This plate is the base of a small linear motor and bolts the whole test head to its host; 300 are needed a year. Take the plate's centre as datum, x across, y to the rear, z = 0 on the magnet face. Six magnets 18 × 6 × 4 mm and, at the ends, two 18 × 5 × 4 mm lie across the plate with alternating poles at about 7 mm pitch. Their flux must return through the plate, and a facing row pulls them with 20 N. Spacers 19 × 4.5 mm stand at y = ±32.75, with M2 threads at x = ±5.75 and a 2 mm dowel at x = 0 reaching 2.5 mm down. The host has M3 threads at x = ±14, y = 14 and 27, and 2 mm pins at x = ±14, y = 18.5. Nothing may stand below the flat underside. A coil pack passes at z = 4.5, out to x = -17 and 20.5.

The plate must carry flux, so it is mild steel, milled and nickel plated. It is 2.8 mm thick. An end magnet has only one neighbour, so its flux runs one way; I estimate 1.6 T there, still to be tested, which S235 can carry.

The body is 19 × 70 mm. It widens to 34 mm only from y = 10 to 32, where the host's screws and pins are. An M3 cap head on that flange ends at z = 3, 1.5 mm under the coil pack.

Ribs 1 mm high and 0.8 mm wide space the magnets, which slide in from one side and stop on a fence. The end seats are 5.2 mm wide, so a 6 mm magnet cannot go in by mistake. The last rib at each end is 3.85 mm wide and also squares the spacer, with 0.05 mm of play.

Notches 1.9 mm deep sink the 1.6 mm spacer screw heads, which keeps the underside flat.

The model, in build123d:

```python
"""Lower yoke."""

import math
from build123d import *

CLEAR = {2: 2.4, 2.5: 2.9, 3: 3.4}  # ISO 273 medium
DOWEL_SLIP = 2.02
LEAD_IN = 0.2  # chamfer at the mouth of a dowel hole
BODY_W, BODY_L = 19, 70
YOKE_T = 2.8
MID_Y = BODY_L / 2
SPACER_T = 4.5
END_Y = (BODY_L - SPACER_T) / 2  # from the body's middle to a spacer's screws
YOKE_SCREW_X = 5.75
NOTCH_W, NOTCH_DEEP = 4.5, 1.9
MOUNT_W, MOUNT_FROM, MOUNT_TO = 34, 10, 32  # flange for the host, from the body's middle
MOUNT_R = 2.5
MOUNT_HOLE_X, MOUNT_DOWEL_Y = 14, 18.5
MOUNT_HOLES_Y = (14, 27)
SPACER_PLAY = 0.05  # to the shoulder on each yoke that keeps a spacer square
POLES, POLE_PITCH = 8, 7
MAGNET_W = 6
END_MAGNET_W = 5  # an end pole has only one neighbour: it is narrower, to spare the yoke and keep the force even
MAGNET_PLAY = 0.2  # between the ribs
RIB_W, RIB_H, RIB_SHORT, RIB_LONG = POLE_PITCH - MAGNET_W - MAGNET_PLAY, 1, 6.5, 8  # ribs that space the magnets, and their reach toward the fence and away from it
FENCE_X = BODY_W / 2 - RIB_W  # the magnets slide in from the right and stop on a fence along the left edge
LOWER_FENCE = -1
TRACK_END, TRACK_EDGE = MID_Y - SPACER_T - SPACER_PLAY, 0.3  # the last rib is the spacer's shoulder, with a lead-in
SIDES = (-1, 1)
YOKE_SCREWS = [(sx * YOKE_SCREW_X, sy * END_Y) for sy in SIDES for sx in SIDES]
YOKE_DOWELS = [(0, sy * END_Y) for sy in SIDES]
MOUNT_HOLES = [(sx * MOUNT_HOLE_X, y) for y in MOUNT_HOLES_Y for sx in SIDES]
MOUNT_DOWELS = [(sx * MOUNT_HOLE_X, MOUNT_DOWEL_Y) for sx in SIDES]
MAGNETS_Y = [(k - (POLES - 1) / 2) * POLE_PITCH for k in range(1, POLES - 1)]
END_MAGNETS_Y = [s * (MAGNETS_Y[-1] + POLE_PITCH - (MAGNET_W - END_MAGNET_W) / 2) for s in SIDES]
MAGNET_SEATS = sorted((y, wide + MAGNET_PLAY) for places, wide in ((MAGNETS_Y, MAGNET_W), (END_MAGNETS_Y, END_MAGNET_W)) for y in places)


def rounded(corners):
    """A face through corners (x, y) or (x, y, radius)."""
    with BuildSketch(mode=Mode.PRIVATE) as face:
        with BuildLine():
            Polyline(*[c[:2] for c in corners], close=True)
        make_face()
        for corner in corners:
            if len(corner) > 2:
                fillet(face.vertices().sort_by_distance((*corner[:2], 0))[0], corner[2])
    return face.sketch


def mirrored(right):
    """A whole outline from its half on the + side of the first coordinate."""
    return [*right, *[(-c[0], *c[1:]) for c in reversed(right)]]


LOWER_YOKE_OUTLINE = mirrored([(BODY_W / 2, -MID_Y), (BODY_W / 2, MOUNT_FROM, MOUNT_R), (MOUNT_W / 2, MOUNT_FROM), (MOUNT_W / 2, MOUNT_TO), (BODY_W / 2, MOUNT_TO, MOUNT_R), (BODY_W / 2, MID_Y)])


def yoke(outline, fence):
    """A yoke plate with its outer face on z = 0 and its magnets' side up; fence is the side, in x, that the magnets stop on."""
    with BuildPart() as plate:
        with BuildSketch():
            add(rounded(outline))
        extrude(amount=YOKE_T)
        with BuildSketch(Plane.XY.offset(YOKE_T)):
            with Locations((fence * (RIB_SHORT - RIB_LONG) / 2, 0)):
                Rectangle(RIB_SHORT + RIB_LONG, 2 * TRACK_END)
            for y, wide in MAGNET_SEATS:
                with Locations((0, y)):
                    Rectangle(BODY_W, wide, mode=Mode.SUBTRACT)
            with Locations((fence * (FENCE_X + RIB_W / 2), 0)):
                Rectangle(RIB_W, 2 * TRACK_END)
        extrude(amount=RIB_H)
        across = plate.edges().group_by(Axis.Z)[-1].filter_by(Axis.X).group_by(Axis.Y)
        chamfer(across[0] + across[-1], TRACK_EDGE)
        with BuildSketch():  # notches that sink the spacer screws, open to the ends
            with Locations(*[(x, y + math.copysign(SPACER_T / 2, y)) for x, y in YOKE_SCREWS]):
                SlotCenterToCenter(SPACER_T, NOTCH_W, rotation=90)
        extrude(amount=NOTCH_DEEP, mode=Mode.SUBTRACT)
        with Locations(*YOKE_SCREWS):
            Hole(CLEAR[2] / 2)
        with Locations(*[(x, y, YOKE_T) for x, y in YOKE_DOWELS]):
            CounterSinkHole(DOWEL_SLIP / 2, DOWEL_SLIP / 2 + LEAD_IN, counter_sink_angle=90)
    return plate.part


with BuildPart() as plate:
    add(yoke(LOWER_YOKE_OUTLINE, LOWER_FENCE))
    with Locations(*MOUNT_HOLES):
        Hole(CLEAR[3] / 2)
    with Locations(*MOUNT_DOWELS):
        Hole(DOWEL_SLIP / 2)

result = plate.part
```
